Last gear of a servo, which carries the horn. Heights from its underside; +x points away from the driver.

- Driver at 6.8 mm: PBT pinion, 7 teeth, module 0.5, 25°, shift 0.22, tip 4.65 mm, root 2.58 mm, top at 4.8; backlash 0.03, reduction 2.86.
- Stands on a 4.2 mm pinion. Ceiling at 4.95; above it a 6.08 mm bearing bore to 7.65. Room 11.3 mm across.
- Stops: a groove in the ceiling, radius 4.75, 0.9 deep, 210° wide about +x; travel ±90°.
- Turns a 1.4 mm sensor shaft without play: tip at 3.95, last 2 mm flatted to 1.1 mm on the +x side. It goes on by hand and bends the shaft most at the underside.
- Horn: 25-tooth spline, 5.8/5.2 mm, socket from 8.05 to 10.85; 2.6 mm tapping screw, 5.2 mm deep.
- 0.294 N·m, 59 N on the teeth; 100,000 a year.

Teeth, bearing neck, stop and spline are one PA6-GF30 moulding, so no joint carries the torque. The reduction asks for 20 teeth; they are 4.8 mm wide, since at times one alone carries the 59 N.

The 6 mm neck leaves 0.08 mm of play. A lug 30° wide and 0.9 mm high rises into the groove and gives ±90°; it stands opposite the driver, on teeth that never mesh.

The shaft's socket is round at the bottom, where the shaft bends most, and flatted only over its top 2 mm. There a rib 0.2 mm wide, opposite the flat, is crushed by up to 0.05 mm, which takes out the play while the gear still goes on by hand. The socket ends 0.3 mm above the shaft's tip, so the gear stands on the pinion and not on the shaft.

A groove 3.3 mm deep cores out the wheel and evens the walls against sink. The screw's core hole is 2.2 mm wide and 5.8 mm deep.

The part in CadQuery (millimetres):

```python
"""Output gear."""

from math import acos, cos, degrees, pi, radians, sin, tan
import cadquery as cq

DRAFT = 0.5
LEAD_IN = 0.3
FINE_LEAD_IN = 0.15
INNER_R = 0.3
FACES = [0.8, 1.3, 2.3, 4.8]  # the face widths of the four stages
MODULE, BACKLASH = 0.5, 0.03
TEETH, SHIFT, TIP_D, ROOT_D = 20, -0.12, 10.84, 8.72
PRESSURE_ANGLE = 25
GEAR_GAP = 0.25
FIRST_Z = 19.4
WHEEL_Z = FIRST_Z + sum(width + GEAR_GAP for width in FACES[:3])  # the underside of the wheel
GATES, GATE_RING = 3, 3.6  # the pin gates in the wheel's underside, and the radius that they stand on
DIMPLE_D, DIMPLE_FLOOR_D, DIMPLE_H = 1, 0.8, 0.25  # each gate's mark lies sunk in a dimple
NECK_D = 6
SPLINE_TEETH, SPLINE_D, SPLINE_ROOT_D, SPLINE_H, SPLINE_TOP = 25, 5.8, 5.2, 3, 35.4  # 25T servo spline
SPLINE_CORE_D, SPLINE_CORE_DEPTH = 2.2, 5.8  # for the horn screw
HUB_D, RIM_D, WEB_T = 3.6, 5.8, 1.5  # the wheel is cored out between hub and rim
LUG_R, LUG_H, LUG_ANGLE = 4.6, 0.9, 30
POT_SHAFT_D = 1.4
POT_FLAT = 1.1
POT_KEY_L = 2
POT_TIP = 28.5
KEY_RIB_W, KEY_GRIP, KEY_CLEAR = 0.2, 0.05, 0.3  # a crush rib presses flat onto flat: no lost motion, yet a thumb pushes the gear on; tip and shoulder stay clear


def level(z):
    return cq.Workplane("XY", origin=(0, 0, z))


def polar(radius, angle):
    return radius * cos(radians(angle)), radius * sin(radians(angle))


def gear_outline(turn):
    """Involute teeth with fully round roots; the first tooth points along turn."""
    alpha, pitch_r, step = radians(PRESSURE_ANGLE), MODULE * TEETH / 2, 360 / TEETH
    base_r, tip_r, root_r = pitch_r * cos(alpha), TIP_D / 2, ROOT_D / 2
    thickness = MODULE * (pi / 2 + 2 * SHIFT * tan(alpha)) - BACKLASH / 2
    start_r = max(root_r + 0.42 * MODULE, base_r)

    def half_angle(r):
        pressure = acos(min(base_r / r, 1))
        return degrees(thickness / (2 * pitch_r) + tan(alpha) - alpha - tan(pressure) + pressure)

    flank = [start_r + (tip_r - start_r) * (k / 5) ** 1.5 for k in range(6)]
    outline = level(0)
    for k in range(TEETH):
        middle = turn + k * step
        outline = (
            outline
            .spline([polar(r, middle - half_angle(r)) for r in flank])
            .threePointArc(polar(tip_r, middle), polar(tip_r, middle + half_angle(tip_r)))
            .spline([polar(r, middle + half_angle(r)) for r in reversed(flank)])
            .threePointArc(polar(root_r, middle + step / 2), polar(start_r, middle + step - half_angle(start_r)))
        )
    return outline.close()


def wheel_outline(facing):
    """A gap between two teeth faces the pinion."""
    return gear_outline(facing + 180 / TEETH)


def spline_outline(z):
    """25T servo spline."""
    step = 360 / SPLINE_TEETH
    tooth = [(SPLINE_ROOT_D, -0.4), (SPLINE_D, -0.1), (SPLINE_D, 0.1), (SPLINE_ROOT_D, 0.4)]
    return level(z).polyline([polar(d / 2, (k + part) * step) for k in range(SPLINE_TEETH) for d, part in tooth]).close()


def sector_outline(z, radius, angle):
    return (
        level(z)
        .moveTo(0, 0)
        .lineTo(*polar(radius, -angle / 2))
        .threePointArc((radius, 0), polar(radius, angle / 2))
        .close()
    )


face, top, socket = FACES[3], SPLINE_TOP - WHEEL_Z, POT_TIP + KEY_CLEAR - WHEEL_Z

gear = wheel_outline(180).extrude(face)
gear = gear.union(level(0).circle(NECK_D / 2).extrude(top - SPLINE_H))
# The stop lug stands on teeth that never come into mesh
gear = gear.union(sector_outline(0, LUG_R, LUG_ANGLE).extrude(face + LUG_H))
gear = gear.union(spline_outline(top - SPLINE_H).extrude(SPLINE_H))

# The spline's lead-in
lead_in = (
    cq.Workplane("XZ")
    .polyline([(SPLINE_D / 2 - 1.5 * LEAD_IN, top), (NECK_D / 2, top - 2 * LEAD_IN), (NECK_D / 2, top)])
    .close()
    .revolve(360, (0, 0, 0), (0, 1, 0))
)
# The groove between hub and rim
groove_h = face - WEB_T
inset = groove_h * tan(radians(2 * DRAFT))
groove = (
    cq.Workplane("XZ")
    .polyline([(HUB_D / 2, 0), (RIM_D / 2, 0), (RIM_D / 2 - inset, groove_h), (HUB_D / 2 + inset, groove_h)])
    .close()
    .revolve(360, (0, 0, 0), (0, 1, 0))
)
gear = gear.cut(lead_in).cut(groove)

gear = gear.cut(level(top).circle(SPLINE_CORE_D / 2).extrude(-SPLINE_CORE_DEPTH))
gear = gear.cut(
    cq.Workplane(obj=cq.Solid.makeCone(SPLINE_CORE_D / 2, SPLINE_CORE_D / 2 + LEAD_IN, LEAD_IN, cq.Vector(0, 0, top - LEAD_IN)))
)
gear = gear.edges(
    cq.selectors.BoxSelector((-RIM_D, -RIM_D, groove_h - 0.1), (RIM_D, RIM_D, groove_h + 0.1), boundingbox=True)
).fillet(INNER_R)

# The hub stands on the second gear; its socket only turns the potentiometer's shaft, and is round where that bends most
gear = gear.cut(level(0).circle(POT_SHAFT_D / 2).extrude(socket - POT_KEY_L))
# The potentiometer shaft's end, with one flat
key = (
    cq.Sketch()
    .circle(POT_SHAFT_D / 2)
    .push([(POT_FLAT, 0)])
    .rect(POT_SHAFT_D, POT_SHAFT_D, mode="s")
    .reset()
    .push([(KEY_GRIP - POT_SHAFT_D, 0)])  # the crush rib, opposite the flat
    .rect(POT_SHAFT_D, KEY_RIB_W, mode="s")
    .reset()
)
gear = gear.cut(level(socket - POT_KEY_L).placeSketch(key).extrude(POT_KEY_L))
gear = gear.cut(
    cq.Workplane(obj=cq.Solid.makeCone(POT_SHAFT_D / 2 + FINE_LEAD_IN, POT_SHAFT_D / 2, FINE_LEAD_IN))
)

dimple = cq.Solid.makeCone(DIMPLE_D / 2, DIMPLE_FLOOR_D / 2, DIMPLE_H)
gear = gear.cut(level(0).polarArray(GATE_RING, 0, 360, GATES).eachpoint(lambda loc: dimple.moved(loc)))

result = gear
```
